Design the piece between a drive gearbox and the removable rim of a robot's wheel. Distances run outward along the axle from the gearbox's output face.

- Output: flange 68 across, ten M6 threads 13 deep on a 52 circle, and a centre pin 12 across and 18 long. The gearbox's fixed housing ends at -14.
- Rim: inner face of its web at +8, web 14 thick, bore 110. Six 9 mm holes on a 130 circle are counterbored to leave 5.5 mm under M8 x 16 heads. Behind the web the rim is 160 inside.
- Nothing may stand out past the rim's face at +22.
- The rim must come off from outside while this piece stays on the gearbox.
- Loads: 4 kN on the wheel, and 120 N m of peak torque in both directions.
- Dry floors, and hands touch it during service.
- 2,000 a year.

Every interface is round and on one axis, so it is a turned part, drilled afterwards on the mill. Aluminium 6061-T6 saves mass and is strong enough, because both joints work by friction over wide faces.

A recess 4 mm deep fits over the 68 mm output flange and centres the hub. The 12.5 mm middle hole only leads it onto the pin. Ten M6 screws at about 9 kN, with a friction of 0.1 and a radius of 26 mm, hold 230 N m against the 120 needed. Their heads sink 6.5 into the outer face, which leaves 14.5 mm under them.

The rim sits on a 110 mm shoulder and bolts to a flange 148 across and 12 thick, which clears the rim's 160 mm inside. The six M8 threads are in the hub, so the rim comes off from outside; the screws reach 10.5 mm into them. The outer face ends at +21, 1 mm inside the rim's. Its outer edge is chamfered for hands. The flange's front edge, which is bare once the rim is off, and the mouths of the holes could cut them if they were left sharp, so these edges have a chamfer of 0.4 mm.

CAD program (FreeCAD, mm):

```python
"""Wheel hub. z points outward from the hub's inner face, which lies at -4 from the gearbox's output face."""

from math import cos, radians, sin
import FreeCAD as App
import Part
from FreeCAD import Vector

rim_bolt_circle = 130
hub_d = 110
hub_h = 25
hub_flange_d = 148
hub_flange_t = 12
hub_recess = 4
output_d = 68
output_circle = 52
output_pin_d = 12
metric = {3: (0.5, 3.4, 5.5, 6.7, 2.5), 4: (0.7, 4.5, 7, 9, 3), 5: (0.8, 5.5, 8.5, 11.2, 4), 6: (1, 6.6, 10, 13.4, 5), 8: (1.25, 9, 13, 17.9, 6), 10: (1.5, 11, 16, 22.4, 8),
          12: (1.75, 13.5, 18, 26.9, 10)}
edge_break = 0.4  # the chamfer on the flange's front edge and the mouths of the holes


def circle_of(d, count, start=0):
    return [(d / 2 * cos(radians(start + 360 * k / count)), d / 2 * sin(radians(start + 360 * k / count))) for k in range(count)]


def turned(profile):
    """Revolves the (radius, z) profile about z."""
    points = [Vector(r, 0, z) for r, z in profile]
    section = Part.Face(Part.makePolygon(points + points[:1]))
    return section.revolve(Vector(0, 0, 0), Vector(0, 0, 1), 360)


def holes(points, d):
    return [Part.makeCylinder(d / 2, hub_h + 2, Vector(x, y, -1)) for x, y in points]


def bores(points, z, d, depth):
    """Blind holes that run down from z."""
    return [Part.makeCylinder(d / 2, depth + 1, Vector(x, y, z - depth)) for x, y in points]


wheel_hub_profile = [(0, hub_recess), (output_d / 2 + 0.02, hub_recess), (output_d / 2 + 0.02, 0.5), (output_d / 2 + 0.52, 0), (hub_flange_d / 2 - 1, 0), (hub_flange_d / 2, 1), (hub_flange_d / 2, hub_flange_t - edge_break), (hub_flange_d / 2 - edge_break, hub_flange_t),
                     (hub_d / 2 - 0.02, hub_flange_t), (hub_d / 2 - 0.02, hub_h - 1.5), (hub_d / 2 - 1.52, hub_h), (0, hub_h)]
hub_bolts, rim_bolts = circle_of(output_circle, 10), circle_of(rim_bolt_circle, 6, 15)
hub_bore_h = 6.5

p = turned(wheel_hub_profile)
p = p.cut(holes(hub_bolts, metric[6][1]) + holes([(0, 0)], output_pin_d + 0.5))
p = p.cut(bores(hub_bolts, hub_h, 11, hub_bore_h))
p = p.cut(holes(rim_bolts, 8))
# Every mouth, but not the steps under the M6 heads, which no hand reaches
mouths = [e for e in p.Edges if isinstance(e.Curve, Part.Circle) and e.Curve.Radius < output_pin_d and abs(e.Curve.Center.z - (hub_h - hub_bore_h)) > 1]
result = p.makeChamfer(edge_break, mouths)
Part.show(result)
```
